The grinding spindle of a coffee mill hangs on this part, and turning it by hand sets the fineness. The spindle's thread is M9 × 1, and each millimetre of lift changes the grinding gap by 0.4 mm; steps must not exceed 0.1 mm. The part rests and turns on a flat boss 23 mm across with a 9.5 mm bore; call that face z = 0. A locking finger, 7.8 mm wide and 2.28 mm thick, hangs parallel to the axis with its inner face 13 mm out. It turns with the spindle, must hold this part in any step, and its tip lies between z = −3 and 0.25 mm, depending on the setting. Allow 940 N of downward pull on the spindle for a jammed stone. No coffee reaches here. 1,500 a year.

One turn moves the gap by 0.4 mm, so at least four locked positions are needed. I cut five notches, which makes each step 0.08 mm.

The nut is turned from 11SMnPb30 bar, a free-cutting steel that is acceptable here because no coffee touches it. The notches are milled and the nut is browned.

A 20 mm neck bears on the boss. At 940 N the pressure is 940 / 243 mm² = 3.9 MPa, low enough for a plain oiled face. The neck lifts a 31 mm flange, 3 mm thick, to 6 mm above the boss, so the finger's tip reaches right through it at every setting.

The notches are 8.2 mm wide, which gives the finger 0.4 mm of play to drop in easily. They reach in to an 11 mm radius, 2 mm behind the finger. The rim between them gives the fingers a hold. The full height of 9 mm is threaded.

The model, in CadQuery:

```python
"""Adjusting nut."""

import cadquery as cq

THREAD_D = 9
NUT_D, NUT_H, NUT_T, NUT_NECK_D, NOTCHES, NOTCH_W, NOTCH_R = 31, 9, 3, 20, 5, 8.2, 11

nut = (
    cq.Workplane("XZ")
    .moveTo(THREAD_D / 2, 0)
    .lineTo(NUT_NECK_D / 2, 0)
    .lineTo(NUT_NECK_D / 2, NUT_H - NUT_T)
    .lineTo(NUT_D / 2 - 0.8, NUT_H - NUT_T)
    .tangentArcPoint((NUT_D / 2, NUT_H - NUT_T + 0.8), relative=False)
    .lineTo(NUT_D / 2, NUT_H)
    .lineTo(THREAD_D / 2, NUT_H)
    .close()
    .revolve(360, (0, 0), (0, 1))
)

notches = (
    cq.Workplane("XY")
    .polarArray(NOTCH_R + 5, -90, 360, NOTCHES)
    .rect(10, NOTCH_W)
    .extrude(NUT_H)
    .edges("|Z")
    .fillet(1.6)
)

result = nut.cut(notches)
```
